A cross member is needed at the rear of a sheet-steel machine base. It ties the two column mounts together, carries the rear ends of two table beds and stands on the rear feet. Datum: bench z = 0, machine centre x = 0; the member's line is y = 272.

Requirements:
- Ends weld to flat plates at x = ±376, which start at z = 20. Each has a cable opening with a grommet, from y = 219 to 281 and z = 54 to 114; its lines come in from the front. Behind the opening, each plate has through holes for its column: M8 threads at y = 286, z = 42 and 125, and a 6 mm dowel hole at y = 294, z = 84.
- Top at z = 127. Two pads, 108 by 16 mm, are welded there at x = ±165, each loaded with 150 N. Their M5 screws come through at 44 mm either side of each pad's middle, and the reamer for its dowel at 17 mm to the left.
- M4 posts screw into the top at x = ±63 and ±95.
- Underside at z = 16.5, on a floor panel held by M4 screws at x = ±95 and ±280. M6 feet at x = ±340, y = 269.
- Cables and hoses cross it at x = ±10, -31, ±165 and 300, between z = 60 and 105.
- Motors stand behind it from y = 293.
- 300 a year.

A channel gives flat faces above and below for pads, posts and feet, and an upright web between them for stiffness. It is laser-cut from 3 mm steel S235 and bent, 752 mm long and 110.5 mm high, with 30 mm flanges. The web is at the rear and ends 6 mm short of the motors. It passes 3 mm behind the cable openings in the end plates, so beside them it is welded on its rear face only, clear of the grommets. Its ends also lie over the plates' rear M8 threads, and a 3 mm fillet comes within 1 mm of the dowel hole. The welds therefore stop 4 mm short of these holes: the web's run from z = 50 to 77 and from 91 to 117, and the upper flange's, on its top face, from y = 257 to 278. The plates start 0.5 mm above the lower flange, whose ends are joined to them by a 3 mm fillet under the plates' edge.

Five windows, 120 by 70 mm with 15 mm corners, let the lines through where they cross. They leave 18 mm of web above. Each pad sits over a window, so I check that upper strip as a beam: 150 N × 120 / 4 = 4,500 N mm, about 20 MPa at its lower edge, which is low for this steel.

The sheet is too thin for good threads, so the M4 and M6 screws get clinch nuts. Under the pads, 6.6 mm holes clear the screw ends and the reamer. All three cross members of the base have the same holes, so this one also gets a 4 mm hole for an earth stud, in the web at x = 225 and z = 74; here it stays empty. The feet sit 3 mm off the centre line, which takes their nuts further from the bend. Powder coating follows welding.

The part in CadQuery (millimetres):

```python
"""Bridge rib. y = 0 is the member's line, which is y = 272 in the machine; x and z are the machine's."""

import cadquery as cq

SIDES = (-1, 1)
CLEAR = {3: 3.4, 4: 4.5, 5: 5.5, 6: 6.6, 8: 9}  # clearance holes
CLINCH = {3: (4.2, 6.3, 1.5), 4: (5.4, 7.9, 2), 6: (8.7, 11, 4)}  # clinch nuts: hole, body, its height
STUD_HOLE = 4  # for an M4 clinch stud
COVER_T, SHELL_T, RIB_T = 1.5, 2, 3  # sheet gauges; a bend's inner radius is one thickness
BASE_W = 780
SIDE_X = BASE_W / 2
INNER_X = SIDE_X - SHELL_T
FOOT_H, FOOT_X, FOOT_OFF = 15, 340, -3  # off the middle of its rib, clear of the bend
FLOOR_Z = FOOT_H + COVER_T
RIB_FLANGE, RIB_TOP = 30, 127
BED_DOWEL = 17
RIB_WINDOWS, RIB_WINDOW, RIB_WINDOW_Z = (-300, -150, 0, 150, 300), (120, 70), 74
FLOOR_SCREWS = (-280, -95, 95, 280)
POST_X = 63  # deck screws between the tables
STRIP_POST_X = 95
SEAT_T = 12
Y_X = 165
BED_BOLTS = 44
RIB_EARTH = (225, RIB_WINDOW_Z)

half = INNER_X - SEAT_T
edge = RIB_FLANGE / 2
height = RIB_TOP - FLOOR_Z

# Bent channel, open to the front
inside = (
    cq.Workplane("XY", origin=(0, -RIB_T, FLOOR_Z + RIB_T))
    .box(2 * half, RIB_FLANGE, height - 2 * RIB_T, centered=(True, True, False))
    .edges("|X and >Y")
    .fillet(RIB_T)
)
channel = (
    cq.Workplane("XY", origin=(0, 0, FLOOR_Z))
    .box(2 * half, RIB_FLANGE, height, centered=(True, True, False))
    .edges("|X and >Y")
    .fillet(2 * RIB_T)
    .cut(inside)
)

windows = (
    cq.Workplane("XZ", origin=(0, edge, 0))
    .pushPoints([(x, RIB_WINDOW_Z) for x in RIB_WINDOWS])
    .rect(*RIB_WINDOW)
    .extrude(RIB_T)
    .edges("|Y")
    .fillet(15)
)
channel = channel.cut(windows)

# Bottom flange: clinch nuts for the bottom panel and for the feet
channel = (
    channel.copyWorkplane(cq.Workplane("XY", origin=(0, 0, FLOOR_Z + RIB_T)))
    .pushPoints([(x, 0) for x in FLOOR_SCREWS])
    .hole(CLINCH[4][0], RIB_T)
    .copyWorkplane(cq.Workplane("XY", origin=(0, 0, FLOOR_Z + RIB_T)))
    .pushPoints([(side * FOOT_X, FOOT_OFF) for side in SIDES])
    .hole(CLINCH[6][0], RIB_T)
)

# Top flange: clinch nuts for the deck posts, and the bed's holes
channel = (
    channel.copyWorkplane(cq.Workplane("XY", origin=(0, 0, RIB_TOP)))
    .pushPoints([(side * x, 0) for x in (POST_X, STRIP_POST_X) for side in SIDES])
    .hole(CLINCH[4][0], RIB_T)
    .copyWorkplane(cq.Workplane("XY", origin=(0, 0, RIB_TOP)))
    .pushPoints([(side * Y_X + x, 0) for side in SIDES for x in (-BED_BOLTS, -BED_DOWEL, BED_BOLTS)])
    .hole(CLEAR[6], RIB_T)  # under the pad's holes
)

# Earth stud in the web
channel = (
    channel.copyWorkplane(cq.Workplane("XZ", origin=(0, edge - RIB_T, 0)))
    .pushPoints([RIB_EARTH])
    .hole(STUD_HOLE, RIB_T)
)

result = channel
```
